- Fixed foot of a six-axis arm, housing the first joint's drive; 400 a year. Datum: stand face z 0, joint axis, +x rearward.
- Stand: M10 at (±80, ±80); 8 mm dowels at (-92, 66), (92, -66).
- Hollow reducer: seat z 172, pilot 115, flange 142, twelve M5 on 132 from 15°.
- Lip seal at z 203: 184 across, 5 deep.
- Motor 80 square at x 75, from z 17; its plate bears upward at z 133, M5 at x 60 and 86, y ±46. Pulleys at z 135 to 153; shaft ends at 154.
- Stop block on z 172, settable from 113° to 241°: nut 16 x 8, two M8 22° apart at radius 79.5.
- Connector plate at x 128: M4 at y ±57.5, z 20, 99, 172.
- Side panel 46 x 96 on the +y side at x 98, z 80: M3 at x 85 and 105, z 38 and 122.
- Bottom plate: M4 at (±50, ±84), (-84, ±50).
- Harness posts: M5 at radius 66, 150° and 210°.
- Earth lugs: M4 at (-66, ±8), from below on bare metal at z 146.
- Zero pin of the joint: 5 mm at (0, 80), from above into z 172.
- Loads: 470 N m tilting, 950 N m on the stop. Oil mist.

The drive needs a closed housing with a deck inside it, so I cast the base in A356 in sand, on one core. At 400 a year a pattern is cheap, and only seats, joint faces and the stop's slot are milled.

A round column with 7 mm walls carries the reducer; a box blended into its rear takes the motor and the connector plate. The stop must clamp at any angle without a hole through which mist could pass, so its nut runs in a blind T-slot 16 deep. The deck there is 24 thick and leaves 8 under the slot. Behind x 40 it is only 12 thick: its underside at z 160 clears the motor shaft by 6, enough to pass a belt through.

The motor plate hangs on two milled pads. The foot is 202 square and 16 thick, relieved by 2 in a cross so that it stands on four corner pads, one round each anchor bolt. The bottom plate lies in a recess 6 deep, clear of the stand. Outside faces are painted.

The part in CadQuery (millimetres):

```python
"""Base."""

import math
import cadquery as cq

DRAFT = 0.02  # a little over one degree
STOCK = 2.5  # on machined faces of castings
LEAD_IN = 0.5
PITCH = {3: 0.5, 4: 0.7, 5: 0.8, 6: 1, 8: 1.25, 10: 1}  # of tapped holes; an M10 would be fine, but this part has none
CLEAR = {3: 3.4, 4: 4.5, 5: 5.5, 6: 6.6, 8: 9, 10: 11}
H32_PILOT, H32_PCD, H32_COUNT, H32_SCREW = 115, 132, 12, 5
J1_CENTRES = 75
FOOT_HALF, FOOT_T, FOOT_R, ANCHOR, ANCHOR_SEAT = 101, 16, 18, 80, (22, 1)
FOOT_RELIEF = 112, 2  # width and depth; the foot stands on a pad at each corner
COLUMN_R, COLUMN_WALL, BASE_TOP = 99, 7, 203
BOX_REAR, BOX_HALF, BOX_BOTTOM, BOX_TOP = 128, 68, 8, 186
DECK_Z, DECK_T, WELL_R = 172, 24, 88.5
THIN_DECK_X, THIN_DECK_T = 40, 12  # behind this the deck is thinner, over the J1 motor's pulley
J1_SEAL = (184, 5)
STOP_R = 79.5
STOP_SPREAD = 11
T_THROAT, T_HEAD, T_LIP, T_DEPTH, T_SLOT_ENDS = 10, 17, 7, 16, (102, 265)  # the nut goes in at the second end
POST_ANGLES = (150, 210)
EARTH_PAD, EARTH_PAD_H, EARTH_PITCH = (-73, -59, 30), 2, 16  # milled bright under the deck, with a screw for each lead
LEDGE_Z, LEDGE_T, LEDGE_PAD, LEDGE_SET_BACK = 133, 12, (52, 94, 38, 53), 1.5  # the J1 motor plate hangs on two milled pads
WINDOW_HALF, WINDOW_Z = 51, (28, 166)
RECESS_HALF, RECESS_CORNER, RECESS_DEPTH = 97, 52, 6  # for the bottom plate and its gasket
HATCH_X = 98
HATCH_Z = 80
HATCH = (36, 68)
PLUG_Z = 99
J1_ZERO = (0, 80)
J1_SLOTS = [(x, y) for x in (-11, 15) for y in (-46, 46)]


def rounded(x0, x1, y0, y1, r, z=0, inset=0):
    """A rectangle with round corners, at height z."""
    return (
        cq.Sketch()
        .rect(x1 - x0 - 2 * inset, y1 - y0 - 2 * inset)
        .vertices()
        .fillet(r - inset)
        .moved(cq.Location(cq.Vector((x0 + x1) / 2, (y0 + y1) / 2, z)))
    )


def turned(profile):
    """A solid of (radius, height) points revolved about z."""
    return cq.Workplane("XZ").polyline(profile).close().revolve(360, (0, 0, 0), (0, 1, 0))


def block(x0, x1, y0, y1, z0, z1):
    return cq.Workplane(origin=(x0, y0, z0)).box(x1 - x0, y1 - y0, z1 - z0, centered=False)


def polar(r, angle, x=0, y=0):
    return x + r * math.cos(math.radians(angle)), y + r * math.sin(math.radians(angle))


def level(z):
    return cq.Workplane("XY", origin=(0, 0, z))


def blind(places, d, depth, core, spare):
    """Blind holes at the places, with a narrower core drilled deeper. A negative depth goes against the normal."""
    way = math.copysign(1, depth)
    tool = turned([(0, 0), (d / 2, 0), (d / 2, depth), (core, depth), (core, depth + way * spare),
                   (0, depth + way * (spare + 0.6 * core))]).val()
    return places.eachpoint(lambda at: tool.moved(at), True)


def tapped(places, d, depth):
    return blind(places, d, depth, (d - PITCH[d]) / 2, 2 * PITCH[d])


def reamed(places, d, depth):
    return blind(places, d, depth, d / 2 - 0.1, 1)


def column_r(z):
    return COLUMN_R - (z - BOX_BOTTOM) * DRAFT


FOOT = (-FOOT_HALF, FOOT_HALF, -FOOT_HALF, FOOT_HALF, FOOT_R)
RECESS = [(a * (RECESS_HALF - 10) if wide else a * (RECESS_CORNER - 4), b * (RECESS_CORNER - 4) if wide else b * (RECESS_HALF - 10))
          for a, b, wide in [(1, -1, 1), (1, 1, 1), (1, 1, 0), (-1, 1, 0), (-1, 1, 1), (-1, -1, 1), (-1, -1, 0), (1, -1, 0)]]
ANCHORS = [(a * ANCHOR, b * ANCHOR) for a in (-1, 1) for b in (-1, 1)]
BOTTOM_SCREWS = [(a * 50, b * 84) for a in (-1, 1) for b in (-1, 1)] + [(-84, -50), (-84, 50)]
PANEL_SCREWS = [(y, z) for y in (-57.5, 57.5) for z in (20, PLUG_Z, 172)]
HATCH_AT = cq.Plane((HATCH_X, BOX_HALF - (HATCH_Z - BOX_BOTTOM) * DRAFT, HATCH_Z), (-1, 0, 0), (0, 1, DRAFT))
HATCH_SCREWS = [(x, y) for x in (-7, 13) for y in (-42, 42)]
POST_PLACES = [polar(H32_PCD / 2, angle) for angle in POST_ANGLES]
BASE_EARTHS = [(-H32_PCD / 2, s * EARTH_PITCH / 2) for s in (1, -1)]
EARTH_Z = DECK_Z - DECK_T - EARTH_PAD_H
MOTOR_WAY = (40, 93, -54, 54, 8)  # in the foot
J1_SCREWS = [polar(H32_PCD / 2, (180 + 360 * k) / H32_COUNT) for k in range(H32_COUNT)]


def base_skin():
    """Foot, column and connector box, parted at the underside of the box."""
    cove, (seat_d, sunk) = 4, ANCHOR_SEAT
    foot = (
        cq.Workplane()
        .placeSketch(*[rounded(*FOOT, z, abs(z - BOX_BOTTOM) * DRAFT) for z in (0, BOX_BOTTOM, FOOT_T)])
        .loft(ruled=True)
        .faces(">Z").edges().fillet(3)
    )
    # the cove round the column is trimmed to the sides of the foot
    side = 2 * (FOOT_HALF - 0.6)
    top_side = side - BASE_TOP * DRAFT / 2
    trim = cq.Workplane().rect(side, side).workplane(offset=BASE_TOP + 1).rect(top_side, top_side).loft(ruled=True)
    column = turned([
        (0, FOOT_T - 4), (column_r(FOOT_T) + cove, FOOT_T - 4), (column_r(FOOT_T) + cove, FOOT_T),
        (column_r(FOOT_T + cove), FOOT_T + cove), (column_r(BASE_TOP), BASE_TOP), (0, BASE_TOP),
    ]).intersect(trim)
    top_half = BOX_HALF - (BOX_TOP - BOX_BOTTOM) * DRAFT
    box = (
        cq.Workplane("YZ")
        .polyline([(-BOX_HALF, BOX_BOTTOM), (BOX_HALF, BOX_BOTTOM), (top_half, BOX_TOP), (-top_half, BOX_TOP)])
        .close()
        .extrude(BOX_REAR)
        .faces(">Z").edges("|X").fillet(7)
    )
    seat = turned([(0, -sunk), (seat_d / 2, -sunk), (seat_d / 2 + 1, cove), (0, cove)]).val()
    seats = level(FOOT_T).pushPoints(ANCHORS).eachpoint(lambda at: seat.moved(at), True)

    def joins_box(edge):
        x, y, z = edge.positionAt(0.5).toTuple()
        return abs(math.hypot(x, y) - column_r(z)) < 0.1 and FOOT_T + 2 * cove < z < BOX_TOP + 1

    return column.union(foot).union(box).cut(seats).edges().filter(joins_box).fillet(cove)


def base_room():
    """The hollow of the base, with the deck, the two ledges and the pads left standing in it."""
    under, half, bore, well = DECK_Z - THIN_DECK_T, BOX_HALF - 6.5, H32_PILOT / 2 - STOCK, WELL_R - STOCK
    box, low = (30, BOX_REAR - 11, -half, half, 12), DECK_Z - DECK_T
    box_room = (
        cq.Workplane()
        .placeSketch(rounded(*box, BOX_BOTTOM + 7), rounded(*box, BOX_TOP - 6, 3.3))
        .loft(ruled=True)
        .faces("|Z").edges().fillet(3)
        .cut(level(under).circle(column_r(under) - 0.5).extrude(BASE_TOP - under))
    )
    column_room = turned([
        (0, -STOCK - 1), (column_r(0) - COLUMN_WALL, -STOCK - 1), (column_r(under) - COLUMN_WALL, under - 4),
        (column_r(under) - COLUMN_WALL - 4, under), (bore, under), (bore, DECK_Z), (0, DECK_Z),
    ])
    thick = turned([
        (bore, low), (well, low), (COLUMN_R, low + well - COLUMN_R), (COLUMN_R, DECK_Z), (bore, DECK_Z),
    ]).intersect(block(-COLUMN_R - 1, THIN_DECK_X, -COLUMN_R - 1, COLUMN_R + 1, 0, BASE_TOP))
    x0, x1, y0, y1 = LEDGE_PAD
    ledge = block(x0, BOX_REAR, y0, 80, LEDGE_Z + LEDGE_SET_BACK, LEDGE_Z + LEDGE_T).union(
        block(x0, x1, y0, y1, LEDGE_Z, LEDGE_Z + LEDGE_T))
    front, rear, width = EARTH_PAD
    window = (
        cq.Workplane("YZ", origin=(BOX_REAR, 0, 0))
        .placeSketch(rounded(-WINDOW_HALF, WINDOW_HALF, *WINDOW_Z, 8, z=-16))
        .extrude(23)
    )
    hatch = (
        cq.Workplane(HATCH_AT)
        .placeSketch(rounded(-HATCH[0] / 2, HATCH[0] / 2, -HATCH[1] / 2, HATCH[1] / 2, 4, z=-14))
        .extrude(15)
    )
    return (
        box_room
        .union(column_room)
        .cut(thick)
        .union(cq.Workplane().placeSketch(rounded(*MOTOR_WAY, z=-STOCK - 1)).extrude(20 + STOCK + 1))
        .cut(ledge)
        .cut(ledge.mirror("XZ"))
        .cut(block(front, rear, -width / 2, width / 2, EARTH_Z, DECK_Z))
        .union(window)
        .union(hatch)
    )


def nut_pocket():
    """An outline to each side of the stop's circle, with round ends about the block's two screws."""
    half = T_HEAD / 2 + 0.3
    x, y = polar(STOP_R, STOP_SPREAD)
    outer, inner = STOP_R + half - 20, STOP_R - half - 0.2
    # directions in which the arcs meet their tangents
    a = math.degrees(math.atan2(y, x - 20) - math.acos((outer - half) / math.hypot(x - 20, y)))
    b = STOP_SPREAD - math.degrees(math.acos((inner + half) / STOP_R))
    middle = (a + b) / 2 + 90
    return (
        level(DECK_Z - T_DEPTH)
        .moveTo(*polar(inner, -b))
        .threePointArc((inner, 0), polar(inner, b))
        .lineTo(*polar(-half, b, x, y))
        .threePointArc(polar(half, middle, x, y), polar(half, a, x, y))
        .lineTo(*polar(outer, a, 20))
        .threePointArc((20 + outer, 0), polar(outer, -a, 20))
        .lineTo(*polar(half, -a, x, -y))
        .threePointArc(polar(half, -middle, x, -y), polar(-half, -b, x, -y))
        .close()
        .extrude(T_DEPTH)
    )


def t_slot():
    """What the T-slot's cutters sweep along the stop's circle."""
    half = [(T_HEAD / 2, -T_DEPTH), (T_HEAD / 2, -T_LIP), (T_THROAT / 2, -T_LIP), (T_THROAT / 2, 0)]
    start, end = T_SLOT_ENDS
    sweep = (
        cq.Workplane("XZ", origin=(0, 0, DECK_Z))
        .polyline([(STOP_R + s * r, z) for s in (1, -1) for r, z in half[::s]])
        .close()
        .revolve(end - start, (0, 0, 0), (0, 1, 0))
    )
    cutter = turned([(0, -T_DEPTH), *half, (0, 0)]).translate((STOP_R, 0, DECK_Z))
    return (
        sweep.union(cutter)
        .rotate((0, 0, 0), (0, 0, 1), start)
        .union(nut_pocket().rotate((0, 0, 0), (0, 0, 1), end + STOP_SPREAD))
    )


body = base_skin().cut(base_room())

# underside
relief = cq.Workplane().box(2 * BOX_REAR, *FOOT_RELIEF, centered=(True, True, False))
body = (
    body
    .cut(cq.Workplane().polyline(RECESS).close().offset2D(10).extrude(RECESS_DEPTH))
    .cut(relief)
    .cut(relief.rotate((0, 0, 0), (0, 0, 1), 90))
)

# reducer pilot, well and seal seat
seal_r, seal_depth = J1_SEAL[0] / 2, J1_SEAL[1]
pilot_r, pilot_z = H32_PILOT / 2, DECK_Z - THIN_DECK_T - 0.5
body = body.cut(turned([
    (0, pilot_z), (pilot_r, pilot_z), (pilot_r, DECK_Z - LEAD_IN), (pilot_r + LEAD_IN, DECK_Z),
    (WELL_R, DECK_Z), (WELL_R, BASE_TOP - seal_depth),
    (seal_r, BASE_TOP - seal_depth), (seal_r, BASE_TOP - LEAD_IN), (seal_r + LEAD_IN, BASE_TOP), (0, BASE_TOP),
]))

front_screws = [p for p in J1_SCREWS if p[0] < THIN_DECK_X]
rear_screws = [p for p in J1_SCREWS if p[0] > THIN_DECK_X]
motor_screws = [(J1_CENTRES - x, y) for x, y in J1_SLOTS]
body = (
    body
    # reducer threads
    .cut(tapped(level(DECK_Z).pushPoints(front_screws), H32_SCREW, -THIN_DECK_T))
    .cut(level(DECK_Z).pushPoints(rear_screws).circle(H32_SCREW / 2).extrude(-THIN_DECK_T - 1))
    # post threads
    .cut(tapped(level(DECK_Z - DECK_T).pushPoints(POST_PLACES), 5, 10))
    # earth threads
    .cut(tapped(level(EARTH_Z).pushPoints(BASE_EARTHS), 4, 10))
    # J1 zero hole
    .cut(reamed(level(DECK_Z).pushPoints([J1_ZERO]), 5, -6))
    # anchor holes
    .cut(level(0).pushPoints(ANCHORS).circle(CLEAR[10] / 2).extrude(FOOT_T + 1))
    # dowel holes
    .cut(reamed(level(0).pushPoints([(-92, 66), (92, -66)]), 8, 8))
    # bottom plate threads
    .cut(tapped(level(RECESS_DEPTH).pushPoints(BOTTOM_SCREWS), 4, 6.5))
    # connector plate threads
    .cut(tapped(cq.Workplane("YZ", origin=(BOX_REAR, 0, 0)).pushPoints(PANEL_SCREWS), 4, -8.5))
    # motor plate threads
    .cut(level(LEDGE_Z).pushPoints(motor_screws).circle(5 / 2).extrude(LEDGE_T + 1))
    # service panel threads
    .cut(cq.Workplane(HATCH_AT).pushPoints(HATCH_SCREWS).circle(3 / 2).extrude(-9))
    .cut(t_slot())
)

result = body
```
